Each bait hopper on a model boat is held shut by a sliding pin, which a rocker pulls back to let the hopper spring open. Distances run along the pin from its nose when latched.

- The hopper's catch bears on the pin from below, about 3 mm from the nose, with 5 N. When the hopper is pressed shut, the catch's 65 degree ramp must push the nose back.
- Guides: 4.3 mm holes, from 15 to 18 mm and from 32.5 to 35.5 mm.
- A standard DIN 6799 clip, size 3.2 and 0.6 mm thick, rests on the first guide at 18 mm. A return spring of 5 mm bore lies between clip and second guide.
- Rocker: two prongs straddle the pin, with inner faces 2.5 and 3.3 mm from its axis. They push away from the nose, starting at 47 mm, for 7 mm.
- Wet, with grease; no rust allowed.
- 60,000 a year.

Sixty thousand simple round pins with a wide head suit cold heading, which wastes no bar. Stainless steel 304 heads well and stands the wet.

The shank is 4 mm, which leaves 0.3 mm in the guides. Bending is slight: 5 N x 12 mm / 6.3 mm³ is about 10 MPa where the pin enters the first guide. The size is set by sliding and handling more than by strength.

The head is 9.5 mm across and 1.6 mm thick. It reaches 4.75 mm from the axis, so it overlaps the prongs by 2.2 and 1.4 mm and cannot slip between them. Its underside lies at 47.3 mm, which leaves 0.3 mm before the prongs touch, so a centred rocker does not hold the pin off its stop.

The nose has a 1.2 mm radius so that the catch's ramp slides it back. The clip's groove, 3.2 mm across, is rolled in at 18 mm, beside the guide. It is the weakest section, but 60 N mm / 3.2 mm³ is still under 20 MPa.

The part in CadQuery (millimetres):

```python
"""Latch pin. The nose lies at z = 0."""

import cadquery as cq

LATCH_D = 4
LATCH_TIP_Y = 124.5
LATCH_HEAD_Y = 171.8
LATCH_HEAD = (9.5, 1.6)
LATCH_NOSE_R = 1.2
LATCH_HEAD_R = 0.4
GUIDE_YS = (139.5, 157)
GUIDE_T = 3
CLIP_GROOVE_D = 3.2
CLIP_T = 0.6

length, groove = LATCH_HEAD_Y - LATCH_TIP_Y, GUIDE_YS[0] + GUIDE_T - LATCH_TIP_Y

pin = (
    cq.Workplane("XY")
    .circle(LATCH_D / 2)
    .extrude(length)
    .faces("<Z")
    .edges()
    .fillet(LATCH_NOSE_R)
)
head = (
    cq.Workplane("XY", origin=(0, 0, length))
    .circle(LATCH_HEAD[0] / 2)
    .extrude(LATCH_HEAD[1])
    .faces(">Z")
    .edges()
    .fillet(LATCH_HEAD_R)
)
# for a DIN 6799 clip
clip_groove = (
    cq.Workplane("XY", origin=(0, 0, groove - 0.05))
    .circle(LATCH_D)
    .circle(CLIP_GROOVE_D / 2)
    .extrude(CLIP_T + 0.05)
)

result = pin.union(head).cut(clip_groove)
```
